We need a lid that keeps dirt and fingers out of a flexure module with 150 V inside. Take the centre of the module's recess floor as datum, z up.

The recess is 55 mm square, its corners cut off by 11 mm and rounded, and 2 mm deep. Its floor has four M2 threads on 34 (x) by 42 (y) mm. The moving carriage lies 0.5 mm below the floor. Four of its pads, each 5.6 x 8 mm on 14 x 32 centres, rise through the lid. They shift up to 0.25 mm in y and must never touch it. Another module moves above, its underside at z = 2.5.

The lid carries no load beyond handling. It sees dry room air and alcohol wipes. Yearly need: 600.

The lid must lie flush, clear four moving pads and take sunk screws, so a flat sheet does it: 2 mm 5052, laser-cut and anodised, then drilled and countersunk in a jig, which leaves bare screw seats for earthing.

The thickness fills the recess. It also holds a 90° countersink for M2 heads, 4.5 mm wide and 1.05 deep, with 0.95 mm of straight hole left below. Thinner sheet would bring the countersink close to a knife edge.

The outline is 54 mm square, which leaves 0.5 mm a side in the recess; the screws place it. Each pad has its own 7.6 x 10 mm window, 1 mm clear all round, so at least 0.75 mm remains after the pad's shift. Four small windows leave a 6.4 mm bridge along the middle, over the stack, where one large opening would expose it.

CAD program (CadQuery, mm):

```python
"""Dust cover."""

import cadquery as cq

POCKET_R = 2.5  # corners of milled pockets
CLEAR = {2: 2.4, 2.5: 2.9, 3: 3.4}
FLAT_HEAD = {2: (4.5, 1.3), 2.5: (5.6, 1.5)}
JOIN_PITCH = (14, 32)
PAD_W = 5.6
PAD_L = 8
DUST_SIDE, DUST_T, DUST_CORNER, DUST_PLAY, PAD_PLAY = 55, 2, 11, 0.5, 1
DUST_M = 2
DUST_PITCH = (34, 42)


def pad_outline(play=0):
    return (
        cq.Sketch()
        .rect(PAD_W + 2 * play, PAD_L + 2 * play)
        .vertices()
        .fillet(POCKET_R + play)
        .reset()
    )


cover = (
    cq.Workplane("XY")
    .rect(DUST_SIDE - 2 * DUST_PLAY, DUST_SIDE - 2 * DUST_PLAY)
    .extrude(DUST_T)
    .edges("|Z")
    .chamfer(DUST_CORNER)
    .edges("|Z")
    .fillet(2 * POCKET_R)
    .faces(">Z")
    .workplane()
    .rarray(*JOIN_PITCH, 2, 2)
    .placeSketch(pad_outline(PAD_PLAY))
    .cutBlind(-DUST_T)
    .faces(">Z")
    .workplane()
    .rarray(*DUST_PITCH, 2, 2)
    .cskHole(CLEAR[DUST_M], FLAT_HEAD[DUST_M][0], 90)
)

result = cover
```
